This arm holds a rotor on a 248 g folding drone and swings 124° by hand, clockwise from above. Heights count from 0.2 mm above the hull's lower hinge face; the upper lug is at 10.4 mm. At the 2 mm hinge pin, a detent cam (6.55 mm across, two keys 1.6 mm wide reaching 7.95 mm) must slide but turn with the arm. Its top is at 2.7 mm, under a 16 N spring, 5.8 mm outside, 4.3 mm inside and 4.8 mm long. The motor stands 82 mm out at height 3.6 mm: base 15 mm, three M1.6 screws on a 10 mm circle, an 18.2 mm bell turning 3 mm above the seat. Its shaft's end, with a 3.4 mm clip, reaches 0.9 mm below the seat. The foot's round flange, 15.55 mm across with its underside 7 mm below the seat, hangs on two of the three screws. Three 0.8 mm wires leave on the folding side, hidden by a cover with screws at 22 and 58 mm. The open stop bears on the other side, 4 to 6.4 mm from the pin; the folded stop bears on the folding side, 7 to 8.3 mm from the pin. Thrust is 1.3 N; landings put 7 N sideways on the foot, 88 mm out. Yearly: 50,000.

Thrust hardly loads this arm; the sideways 7 N does. I choose a PC-ABS moulding, 7.5 mm wide, as a channel that is open below: light, easy to wire, and drawn with 1.3° of draft. The walls are 1.1 mm. At the root, where the wire slot weakens one wall, 7 N x 81 mm over about 44 mm³ gives 13 MPa, which PC-ABS carries.

The knuckle has a keyed bore for the cam and a seat for the spring. A tube inside the spring lengthens the pin's bearing to about 6.5 mm, so the arm rocks less. Only a 4.2 mm boss, 0.2 mm proud, rubs on the upper lug and keeps friction at a small radius. The slot runs on as a groove round the knuckle, so the wires aren't pinched in folding. A solid corner backs the wall that meets the open stop. The motor cup's rim ends 0.3 mm below the turning bell.

The model, in CadQuery:

```python
"""Rear left arm."""

import math
import cadquery as cq

ARM_WALL = 1.1
LEAD_IN = 0.3
DRAFT, BOSS_DRAFT, ARM_DRAFT, PILOT_DRAFT = 0.7, 1, 1.3, 0.8
CORNER_R = 0.6
SMALL_BOSS = 3.0
SMALL_PILOT = 1.1
KNUCKLE_R = 5.2
THRUST_D, THRUST_H = 4.2, 0.2  # the spring presses only this greased boss on the upper lug
PIN_D = 2
CAM_BORE, CAM_D, CAM_KEY, CAM_TOP = 6.8, 6.55, (1.6, 0.7), 2.7
SPRING_FITTED = 4.8
REAR_ARM = dict(length=82, width=7.5, knuckle=10.4, top=10.2, seat=3.6, slot=(3.2, 6.8), skirt=0.9)
CUP_R, CUP_RIM, CUP_DEPTH, CUP_FLOOR, CUP_RAMP = 9, 2.7, 7, 1.2, 17.5
SCOOP = (12.5, 14, 1.1)  # in the rear arm's top: place, radius, depth
SKIRT_START = 15  # where the rear arm's side walls step down
WIRE_SLOT_END, WIRE_GROOVE_R, WIRE_GROOVE_EDGE = 7, 4.4, 1.9  # the slot runs on round the knuckle as a groove
GUSSET_L = 6  # fills the corner between the knuckle and the side wall that meets the open stop
COVER_SCREWS, COVER_SEAT = (22, 58), 1.3
COVER_KEYS, COVER_KEY = (14, 40, 66), (1.2, 0.85)  # ribs in the side walls key the cover, which shuts the section against twist
BELL_D = 18.2
MOTOR_BASE = (15, 2.4)
MOTOR_PCD = 10


def taper(height, draft=DRAFT):
    return abs(height) * math.tan(math.radians(draft))


def rib(x0, x1, y0, y1, z0, z1, draft=DRAFT):
    """A block that has these sizes at its tip z0 and thickens toward its root z1."""
    grow = 2 * taper(z1 - z0, draft)
    return (
        cq.Workplane(origin=((x0 + x1) / 2, (y0 + y1) / 2, z0))
        .rect(x1 - x0, y1 - y0)
        .workplane(offset=z1 - z0)
        .rect(x1 - x0 + grow, y1 - y0 + grow)
        .loft(ruled=True)
    )


def box(x0, x1, y0, y1, z0, z1):
    return cq.Workplane(origin=(x0, y0, z0)).box(x1 - x0, y1 - y0, z1 - z0, centered=False)


def post(x, y, z0, z1, d, draft=BOSS_DRAFT):
    """A round boss or core pin of diameter d at its tip z0, which thickens toward its root z1."""
    way = cq.Vector(0, 0, math.copysign(1, z1 - z0))
    return cq.Workplane(obj=cq.Solid.makeCone(d / 2, d / 2 + taper(z1 - z0, draft), abs(z1 - z0), cq.Vector(x, y, z0), way))


def bore(x, y, z0, z1, d):
    return cq.Workplane(origin=(x, y, z0)).circle(d / 2).extrude(z1 - z0)


def pilot(x, y, bottom, mouth, d):
    """The cored hole of a thread-forming screw, of diameter d at half its depth."""
    return post(x, y, bottom, mouth, d - taper(mouth - bottom, PILOT_DRAFT), PILOT_DRAFT)


def lead_in(x, y, z, d, way=1, size=LEAD_IN):
    """The chamfer at the mouth of a hole that opens upward (1) or downward (-1)."""
    return post(x, y, z - way * (size + 0.1), z + way * 0.05, d - 0.2, 45)


def arm_outline(arm, z, inset=0.0, blend=8):
    """The beam, blended into the round motor cup."""
    x, half, r, blend = arm["length"], arm["width"] / 2 - inset, CUP_R - inset, blend + inset
    hub_y = half + blend
    run = math.sqrt((r + blend) ** 2 - hub_y ** 2)
    hub_x = x - run
    end_x, end_y = x - run * r / (r + blend), hub_y * r / (r + blend)
    # the middle of the blend, between its ends on the beam and on the cup
    dx, dy = (end_x - hub_x) / 2, (half + end_y) / 2 - hub_y
    mid_x, mid_y = hub_x + blend * dx / math.hypot(dx, dy), hub_y + blend * dy / math.hypot(dx, dy)
    return (
        cq.Workplane(origin=(0, 0, z))
        .moveTo(0, half)
        .lineTo(0, -half)
        .lineTo(hub_x, -half)
        .threePointArc((mid_x, -mid_y), (end_x, -end_y))
        .threePointArc((x + r, 0), (end_x, end_y))
        .threePointArc((mid_x, mid_y), (hub_x, half))
        .close()
        .val()
    )


def arm_prism(arm, z0, z1, inset=0.0):
    wires = [arm_outline(arm, z0, inset), arm_outline(arm, z1, inset + taper(z1 - z0, ARM_DRAFT))]
    return cq.Workplane(obj=cq.Solid.makeLoft(wires, True))


def above_arm(arm, wall):
    return box(-20, 120, -30, 30, arm["top"] - wall, arm["top"] - wall + 20)


def arm_dips(arm, wall):
    """What lowers the arm's top: the dip at the cup, and the rear arm's shallow scoop."""
    rim, rise = arm["seat"] + CUP_RIM - wall, arm["top"] + 1 - arm["seat"] - CUP_RIM
    start = BELL_D / 2 + 0.5 + wall / 4
    place, radius, depth = SCOOP
    scoop = cq.Workplane("XZ", origin=(place, 10, arm["top"] + radius - depth)).circle(radius + wall).extrude(20)
    return post(arm["length"], 0, rim, rim + 2 * rise, 2 * start, math.degrees(math.atan((CUP_RAMP - start) / rise))).union(scoop)


def knuckle(arm):
    top = arm["knuckle"] - THRUST_H
    return post(0, 0, top, 0, 2 * (KNUCKLE_R - taper(top, ARM_DRAFT)), ARM_DRAFT)


def wire_slot(arm):
    return box(-KNUCKLE_R - 0.5, WIRE_SLOT_END, -45, -WIRE_GROOVE_EDGE, *arm["slot"]).cut(bore(0, 0, 0, 16, 2 * WIRE_GROOVE_R))


def gusset():
    y0, y1, height = 1.4, 9, 18
    grow = taper(height, 0.5)
    tip = cq.Sketch().rect(GUSSET_L, y1 - y0).vertices().fillet(1)
    root = cq.Sketch().rect(GUSSET_L + 2 * grow, y1 - y0 + 2 * grow).vertices().fillet(1 + grow)
    return (
        cq.Workplane(origin=(GUSSET_L / 2, (y0 + y1) / 2, -2))
        .placeSketch(tip, root.moved(cq.Location(cq.Vector(0, 0, height))))
        .loft(ruled=True)
    )


def cover_keys(arm):
    (length, proud), wall = COVER_KEY, arm["width"] / 2 - ARM_WALL
    return [
        rib(u - length / 2, u + length / 2, *sorted((sign * (wall - proud), sign * (wall + 0.3))), 0, 16, draft=0.5)
        for u in COVER_KEYS
        for sign in (1, -1)
    ]


def arm_channel(arm):
    """The room inside the arm."""
    x, seat, cup_under = arm["length"], arm["seat"], arm["seat"] - CUP_DEPTH
    inset, ceiling = ARM_WALL - taper(cup_under - 1, ARM_DRAFT), seat - CUP_FLOOR
    channel = arm_prism(arm, cup_under - 1, 16, inset).cut(above_arm(arm, ARM_WALL)).cut(arm_dips(arm, ARM_WALL))
    # the creases across the ceiling, then its rim
    channel = channel.edges(cq.selectors.BoxSelector((1, -0.1, 4), (80, 0.1, 12))).fillet(1)
    channel = (
        channel.edges()
        .filter(lambda e: e.Center().z > 4 and e.Center().x > 1 and (abs(e.Center().y) > 1 or e.Center().x > 80))
        .fillet(CORNER_R)
    )
    channel = channel.cut(post(0, 0, 17, -6, 2 * KNUCKLE_R - 0.7)).cut(gusset())
    channel = channel.cut(post(x, 0, ceiling, 17, 2 * CUP_R - 0.8).cut(box(x - 12, x - 5.5, -1.9, 1.9, -5, seat + 1.6)))
    # the cove under the motor's floor
    coved = arm_prism(arm, cup_under - 1, ceiling, inset).faces(">Z").edges().fillet(CORNER_R)
    return channel.cut(bore(x, 0, ceiling - 1, ceiling, 2 * CUP_R - 0.8).cut(coved))


def left_arm(arm):
    x, seat, cup_under = arm["length"], arm["seat"], arm["seat"] - CUP_DEPTH
    part = arm_prism(arm, 0, 16).cut(above_arm(arm, 0))
    part = part.faces(">Z").edges().filter(lambda e: e.Center().x > 1).fillet(0.6)
    part = part.cut(arm_dips(arm, 0)).union(knuckle(arm))

    ramp, skirt = x - CUP_RAMP, -arm["skirt"]
    under = [(SKIRT_START, 1), (SKIRT_START + 0.3, skirt), (ramp, skirt), (x - 7, cup_under), (x + 20, cup_under), (x + 20, 1)]
    side_view = cq.Workplane("XZ", origin=(0, 20, 0)).polyline(under).close().extrude(40)
    part = part.union(arm_prism(arm, 0, cup_under).intersect(side_view))
    part = part.cut(arm_channel(arm)).cut(wire_slot(arm))

    # motor seat, hinge bore with its keyways and cover bosses
    part = (
        part.cut(post(x, 0, seat, seat + CUP_RIM + 0.2, MOTOR_BASE[0] + 0.3, 1))
        .cut(lead_in(x, 0, seat + CUP_RIM, MOTOR_BASE[0] + 0.4))
        .cut(bore(x, 0, 0, seat, 4.6))
        .cut(cq.Workplane(origin=(x, 0, 0)).polarArray(MOTOR_PCD / 2, 0, 360, 3).circle(0.9).extrude(seat))
    )
    spring_seat, key = CAM_TOP + SPRING_FITTED, CAM_D / 2 + CAM_KEY[1] + 0.1
    key_half = CAM_KEY[0] / 2 + 0.08
    part = (
        part.cut(post(0, 0, spring_seat, -1, CAM_BORE - 0.1).cut(post(0, 0, CAM_TOP + 1.2, spring_seat, 3.9)))
        .cut(lead_in(0, 0, 0, CAM_BORE + 0.15, -1))
        .cut(rib(-key, key, -key_half, key_half, CAM_TOP + 1, -1))
        .cut(rib(-key, key, -key_half, key_half, 2 * LEAD_IN, -0.1, draft=25).intersect(box(-key - 0.02, key + 0.02, -3, 3, -1, 1)))
        .cut(post(0, 0, spring_seat + ARM_WALL, arm["knuckle"] + 1, CAM_BORE))
        .union(post(0, 0, arm["knuckle"], spring_seat + 0.5, THRUST_D))
    )
    # the pin's bearing is straight, so that the arm doesn't rock on it
    part = part.cut(bore(0, 0, CAM_TOP + 1, 12, PIN_D + 0.1)).cut(lead_in(0, 0, CAM_TOP + 1.2, PIN_D + 0.1, -1))

    for u in COVER_SCREWS:
        boss = post(u, 0, COVER_SEAT + 1, 16, SMALL_BOSS)
        part = part.union(boss.cut(above_arm(arm, ARM_WALL / 2)).cut(arm_dips(arm, ARM_WALL / 2)))
    for u in COVER_SCREWS:
        part = part.cut(pilot(u, 0, arm["top"] - ARM_WALL - 0.2, COVER_SEAT + 1, SMALL_PILOT - 0.05))
    for cover_key in cover_keys(arm):
        part = part.union(cover_key.cut(above_arm(arm, ARM_WALL / 2)).cut(arm_dips(arm, ARM_WALL / 2)))
    return part


result = left_arm(REAR_ARM)
```
